Technicians lose the caps of their cleaning pens, so this piece ties the cap to the housing and offers a small loop for a cord.
- On the cap: a stud 1.4 across with a 1.8 head and 1.0 of neck under it. The stud's centre is the datum.
- On the housing: a hole 1.0 across and about 2.1 long on its centre line (the housing's front slopes there), parallel to the pen, opening into a 1.65 pocket. The hole's inner end lies 40 mm behind the stud and 1.8 mm farther from the pen's axis than the middle of the stud's neck.
- The cap must come right off with the nose extended; stud and hole's mouth are then 91 mm apart.
- With the cap on, the slack shouldn't hang in one long bight.
- Both ends are fitted by hand, without tools or glue, and stay on.
- Annual quantity 200,000.

Soft, tough and stretchy at both ends: that points to TPU, moulded in one piece. The strand is 0.8 mm round, free in the 1.0 mm hole.

From the stud to the hole's inner end it is about 95 mm long. With 2.1 mm of that in the hole, about 93 mm remain for the 91 mm needed. I mould that length as a wave, so it gathers itself beside the nose when the cap is on and straightens when the cap is pulled.

The eye is 3 mm across and 0.9 mm thick, to fit the 1.0 mm neck. Its hole is 1.2 mm: it stretches over the 1.8 mm head and then grips the stud. The other end has a flat barb, 1.5 mm wide and 0.6 mm thick. It folds to pass the hole and opens in the pocket behind.

The cord loop branches off near the eye, through a swollen neck that spreads the pull. The whole piece lies flat on the mould's parting, which steps down only at the barbed end.

CAD program (FreeCAD, mm):

```python
"""Tether."""

from math import cos, radians, sin

import FreeCAD as App
import Part
from FreeCAD import Vector

PLAY = 0.1  # a side, on what slides or turns
ANCHOR_X, ANCHOR_Z = 123.5, -5.4  # the tether's hole
CAP_X = 161.5
CAP_HALF = 3.1
STUD_X = 2
STUD_D = 1.4
EYE_D = 3
STRAND_D, TETHER_Z, KNOT, NECK_L = 0.8, -3.55, (-4.3, -3.1), 6.5  # strand and loop meet at the knot, measured from the stud
ELBOW = (-8.5, -1)  # slack beside the nose: 95 of tether let the cap off the extended pen
WAVE = [(0.5, 3, 42), (13.5, 2.5, -157), (10, 14, 22), (0.5, 2.1, 176), (10, 3.6, -108), (0.2, 5, -40), (4.7, 3, 60)]  # straight, radius, turn
LOOP = [(11.5, 2.3, 196)]


def polar(r, angle):
    return Vector(r * cos(radians(angle)), r * sin(radians(angle)), 0)


def course(start, heading, bends):
    """A flat path of straights and arcs."""
    edges = []
    for straight, radius, turn in bends:
        corner = start + polar(straight, heading)
        edges.append(Part.LineSegment(start, corner).toShape())
        middle = corner + polar(2 * radius * sin(radians(abs(turn) / 4)), heading + turn / 4)
        start = corner + polar(2 * radius * sin(radians(abs(turn) / 2)), heading + turn / 2)
        edges.append(Part.Arc(corner, middle, start).toShape())
        heading += turn
    return edges, start, heading


def cord(path, start, heading):
    """A round strand along a path."""
    normal = polar(1, heading)
    section = Part.makeCircle(STRAND_D / 2, start, normal)
    section.rotate(start, normal, 90)  # seam above or below, not at the side
    return Part.Wire(path).makePipeShell([Part.Wire(section)], True, False)


def plate(outline, half):
    """A flat outline, thickened both ways."""
    face = Part.Face(outline)
    face.translate(Vector(0, 0, -half))
    return face.extrude(Vector(0, 0, 2 * half))


def slot(start, end, width, half):
    """A flat link between two centres."""
    along = (end - start).normalize() * (width / 2)
    across = Vector(-along.y, along.x, 0)
    outline = [
        Part.LineSegment(start - across, end - across),
        Part.Arc(end - across, end + along, end + across),
        Part.LineSegment(end + across, start + across),
        Part.Arc(start + across, start - along, start - across),
    ]
    return plate(Part.Wire([edge.toShape() for edge in outline]), half)


knot, elbow = Vector(*KNOT, 0), Vector(*ELBOW, 0)
fork, half = knot + polar(NECK_L, -97), -TETHER_Z - CAP_HALF
side = Vector(half, 0, 0)

# The wave, and its run beside the nose into the housing
anchor = Vector(ANCHOR_X - PLAY - CAP_X - STUD_X, 0, ANCHOR_Z - TETHER_Z)
mouth = anchor + Vector(3.5, 0, 0)
strand, tail, heading = course(knot, 185, WAVE)
run = Part.BSplineCurve()
run.interpolate(Points=[tail, mouth], InitialTangent=Vector(-1, 0, 0), FinalTangent=Vector(-1, 0, 0))
strand += [run.toShape(), Part.LineSegment(mouth, anchor).toShape()]

# The loop, closed by an arc tangent to its last bend
lanyard, tail, heading = course(fork - side, 237, LOOP)
chord = fork + side - tail
tangent, toward = polar(1, heading), chord * (1 / chord.Length)
middle = tail + (tangent + toward) * (chord.Length / 2 / (1 + tangent.dot(toward)))
lanyard.append(Part.Arc(tail, middle, fork + side).toShape())

# Swollen neck between loop and strand
centre = knot + Vector(0.2, -1.8, 0)
ellipse = Part.Ellipse(centre + Vector(0, -2.7, 0), centre + Vector(1, 0, 0), centre)
neck = plate(Part.Wire(ellipse.toShape()), half)
crotch = plate(
    Part.makePolygon([fork + Vector(x, y, 0) for x, y in [(-1, 0), (0.9, -0.3), (1.4, 3), (0.4, 3), (0, 1.6), (-1, 0)]]),
    half,
)

# Eye for the cap's stud
eye = (
    Part.makeCylinder(EYE_D / 2, 2 * half, Vector(0, 0, -half))
    .fuse(slot(Vector(0, 0, 0), elbow, 1, half))
    .fuse(slot(elbow, knot, 1.2, half))
    .cut(Part.makeCylinder(STUD_D / 2 - PLAY, 4 * half, Vector(0, 0, -2 * half)))
)

# Flat barb, which folds through the hole in the housing
barb = plate(
    Part.makePolygon([anchor + Vector(x, y, 0) for x, y in [(0.1, -0.75), (0.1, 0.75), (-1.5, 0.3), (-1.5, -0.3), (0.1, -0.75)]]),
    0.3,
)

result = (
    eye.fuse(neck)
    .fuse(crotch)
    .fuse(cord(strand, knot, 185))
    .fuse(cord(lanyard, fork - side, 237))
    .fuse(barb)
    .removeSplitter()
)
Part.show(result)
```
